A hollow shaft takes drive through a robot's forearm to the wrist, with a second, 12 mm shaft turning inside it. Positions are from its rear end face, in mm.

- 0 to 23: belt pulley, key centred at 11.
- 23 to 30: ball bearing, bore 25.
- 812 to 819: rubbing lip seal, 25 mm.
- 821 to 838: ball bearing, bore 25.
- 838 to the front end at 859: mitre gear, key centred at 849.
- Both end faces carry needle thrust bearings, 12 × 26.

Between the bearings it passes a 28 mm bore. It turns at 2,500 rpm with peaks of about 10 N m. The inner shaft reaches 3,333 rpm. It is held again beyond both ends of yours, and needs radial support inside, from needle bushes 16 mm across and 10 mm long, each with a 3 mm seal on its outer side. Build rate: 200 a year.

Torque hardly matters here: 10 N m stresses the tube to about 4 MPa, clear of the keyways. Whirling and wall thickness decide. At 25 mm outside and 15 mm inside, over 803 mm between bearings, the bare tube whirls near 5,400 rpm, well above 2,500.

I saw it from drawn 42CrMo4 tube and grind the outside to fit the bearings. The end faces are ground too, since the thrust bearings' washers lie on them. The seal's track is hardened.

The bush seats are reamed to 90 mm depth from each end. That brings the bushes to 689 mm apart and leaves the inner shaft long ends, whose outer supports steady it. A 16.5 mm way leads to each seat, so the bush isn't dragged through a tight bore. Low keys sink only 2.5 mm and leave 1.75 mm of wall above that way, which is the thinnest place.

The model, in FreeCAD:

```python
"""Tube shaft."""

import FreeCAD as App
import Part
from FreeCAD import Vector

X = Vector(1, 0, 0)
Z = Vector(0, 0, 1)

FOREARM_LENGTH = 900
KEY = {12: (4, 4, 2.5), 19: (6, 6, 3.5), 24: (8, 7, 4), 25: (6, 4, 2.5), 32: (10, 8, 5), 35: (10, 8, 5), 40: (6, 4, 2.5)}  # by shaft: wide, high, sunk; the tubes take low keys
KEY_LENGTH = 14
ELBOW_BACK = -125
GEAR_PLATE_T = 20
GEAR_PLATE_BACK = ELBOW_BACK - GEAR_PLATE_T
BEND_APEX = -190
MITRE_BACK = 40
TUBE_SHAFT_D, TUBE_SHAFT_BORE, TUBE_SHAFT_FROM, TUBE_SHAFT_TO = 25, 15, GEAR_PLATE_BACK - 23 - FOREARM_LENGTH, BEND_APEX - 19
BUSH_D = 16
BUSH_SEAT_DEEP = 90
BUSH_WAY_D = 16.5
BUSH_WAY_DEEP = 74
PULLEY_WIDE = 20
MITRE_KEY = 11
PULLEY_KEY = 9
TUBE_SHAFT_KEYS = [PULLEY_WIDE - PULLEY_KEY, BEND_APEX - MITRE_BACK + MITRE_KEY - TUBE_SHAFT_FROM]
TUBE_SHAFT_ENDS = [(Vector(0, 0, 0), Z), (Vector(0, 0, TUBE_SHAFT_TO - TUBE_SHAFT_FROM), -Z)]  # each with its way in
SEAT_OVER = 0.0105  # on shafts that carry bearings, k5
SEAT_UNDER = 0.015


def drilled(d, deep, origin, way):
    """A drilled hole with its conical bottom, from origin along way."""
    hole = Part.makeCylinder(d / 2, deep, origin, way)
    tip = Part.makeCone(d / 2, 0, 0.3 * d, origin + way * deep, way)
    return hole.fuse(tip)


def key_shape(shaft, z, length=KEY_LENGTH):
    """A round-ended key on the floor of a shaft's keyway, lying along the shaft."""
    wide, high, sunk = KEY[shaft]
    x = shaft / 2 - sunk
    r = wide / 2
    low, top = z - length / 2 + r, z + length / 2 - r
    a, b = Vector(x, r, low), Vector(x, r, top)
    c, d = Vector(x, -r, top), Vector(x, -r, low)
    wire = Part.Wire([
        Part.LineSegment(a, b).toShape(),
        Part.Arc(b, Vector(x, 0, top + r), c).toShape(),
        Part.LineSegment(c, d).toShape(),
        Part.Arc(d, Vector(x, 0, low - r), a).toShape(),
    ])
    return Part.Face(wire).extrude(X * high)


def keyed_shaft(d, bore, z0, z1, keys):
    shaft = Part.makeCylinder((d + SEAT_OVER) / 2, z1 - z0, Vector(0, 0, z0))
    if bore:
        shaft = shaft.cut(Part.makeCylinder(bore / 2, z1 - z0, Vector(0, 0, z0)))
    rims = [e for e in shaft.Edges if isinstance(e.Curve, Part.Circle) and e.Curve.Radius > d / 2 - 0.01]
    shaft = shaft.makeChamfer(0.3, rims)
    return shaft.cut([key_shape(d, z) for z in keys])


shaft = keyed_shaft(TUBE_SHAFT_D, TUBE_SHAFT_BORE, 0, TUBE_SHAFT_TO - TUBE_SHAFT_FROM, TUBE_SHAFT_KEYS)
for d, deep in ((BUSH_WAY_D, BUSH_WAY_DEEP), (BUSH_D - SEAT_UNDER, BUSH_SEAT_DEEP)):
    shaft = shaft.cut([drilled(d, deep, origin, way) for origin, way in TUBE_SHAFT_ENDS])

result = shaft.removeSplitter()
Part.show(result)
```
